- End piece of a robot's levelling rod, holding a joint bearing.
- Datum: the bearing's centre, with the rod's axis through it.
- Bearing: spherical plain, outer ring 30 mm across and 10 mm wide, inner ring 17 x 14 mm. It must not shift sideways.
- A 20 mm pin shoulder comes up to the inner ring from one side, a 21 mm washer from the other.
- A 48 mm cap with four M4 screws on a 38 mm circle closes the washer's side, 13 mm from the centre. Its spigot, 29.9 mm across, reaches 7.8 mm into the eye.
- The neighbouring boss stands 16 mm from the centre on the other side.
- Rod stud: M20 x 1.5 left-hand, its tip 44 mm from the centre. The locknut bears at 70 mm.
- Load: under 1 kN in work, one blow of 10.6 kN.
- Dust and splashes; 600 a year, two per robot.

A ring that flows into a round shank would waste much bar if it were machined whole. At 600 a year an investment casting gives the shape with its hole, and only seats and threads are cut. The left-hand thread is tapped last, so a right-hand eye can come from the same casting.

The ring is 48 mm across and 26 mm wide, which leaves 3 mm to the boss. The bearing goes in from the cap's side, through a 30 mm bore 18 mm deep, against a lip 8 mm thick. The bore is cut 0.02 mm under size to grip the outer ring, and the cap's spigot, which ends 0.2 mm short of the ring, keeps it from working out. The grip alone is not sure: within H7 the bore may reach 30.001 mm, and the ring may measure only 29.991 mm, so it can be 0.01 mm loose and shift sideways by the 0.2 mm. The ring must therefore be set with retaining compound, kept off the bearing's seals. The lip's 26 mm hole passes the pin's shoulder with 3 mm all round, so the pin can tilt a little.

The shank is 28 mm thick and is drilled from the solid, as its 4 mm wall round the thread, 3.5 mm at the thread's inner end, is better cut than cast. It is weakest at the end of the drilled hole, where it tapers toward the ring, and carries the blow there at 10,600 / 257 = 41 MPa. The stud engages over 70 - 44 = 26 mm, and 32 mm of thread leaves 6 mm to set the rod's length.

The model, in FreeCAD:

```python
"""Left rod eye. Its thread is left-handed."""

import math
import FreeCAD as App
import Part
from FreeCAD import Vector


def polar(r, angle, centre=(0, 0)):
    return (centre[0] + r * math.cos(math.radians(angle)), centre[1] + r * math.sin(math.radians(angle)))


def ring(d, count, first=0):
    return [polar(d / 2, first + 360 * k / count) for k in range(count)]


PITCH = {3: 0.5, 4: 0.7, 5: 0.8, 6: 1.0, 8: 1.25, 10: 1.5, 12: 1.75, 16: 1.5, 20: 1.5}
TAP_RUN = 3  # pitches drilled beyond a blind thread
TIGHT = 0.02  # off the diameter of the bearing's seat, to grip its outer ring
EYE_D, EYE_W, SHANK_D, SHANK_L = 48, 26, 28, 70
EYE_BEARING = (17, 30, 14)
EYE_RACE = 10
EYE_LIP = (EYE_W - EYE_RACE) / 2
ROD_THREAD = 20
EYE_CIRCLE = 38


def tapped(d, depth, face, out):
    """A blind tapped hole; out points out of the metal. Threads are plain, at their major diameter."""
    thread = Part.makeCylinder(d / 2, depth + 0.5, face + out * 0.5, out * -1)
    core = Part.makeCylinder(d / 2 - PITCH[d] / 2, depth + TAP_RUN * PITCH[d], face, out * -1)
    return thread.fuse(core)


def eye_bore(lead=0.5):
    """The bearing's seat, from the top face down to the lip, and the bore through the lip."""
    r = (EYE_BEARING[1] - TIGHT) / 2
    top = EYE_W / 2
    seat = Part.makeCylinder(r, EYE_W - EYE_LIP, Vector(0, 0, top - (EYE_W - EYE_LIP)))
    chamfer = Part.makeCone(r, r + lead, lead, Vector(0, 0, top - lead))
    through = Part.makeCylinder(26 / 2, EYE_W, Vector(0, 0, -top))
    return seat.multiFuse([chamfer, through])


def rod_eye_blank():
    x = Vector(1, 0, 0)
    neck_r = EYE_W / 2 - 1
    eye = Part.makeCylinder(EYE_D / 2, EYE_W, Vector(0, 0, -EYE_W / 2))
    neck = Part.makeCylinder(neck_r, 26, Vector(0, 0, 0), x)
    taper = Part.makeCone(neck_r, SHANK_D / 2, 42 - 26, Vector(26, 0, 0), x)
    shank = Part.makeCylinder(SHANK_D / 2, SHANK_L - 42, Vector(42, 0, 0), x)
    return eye.multiFuse([neck, taper, shank]).removeSplitter()


part = rod_eye_blank()
part = part.cut(eye_bore())
for px, py in ring(EYE_CIRCLE, 4, 45):
    part = part.cut(tapped(4, 9.5, Vector(px, py, EYE_W / 2), Vector(0, 0, 1)))
part = part.cut(tapped(ROD_THREAD, 32, Vector(SHANK_L, 0, 0), Vector(1, 0, 0)))

result = part.removeSplitter()
Part.show(result)
```
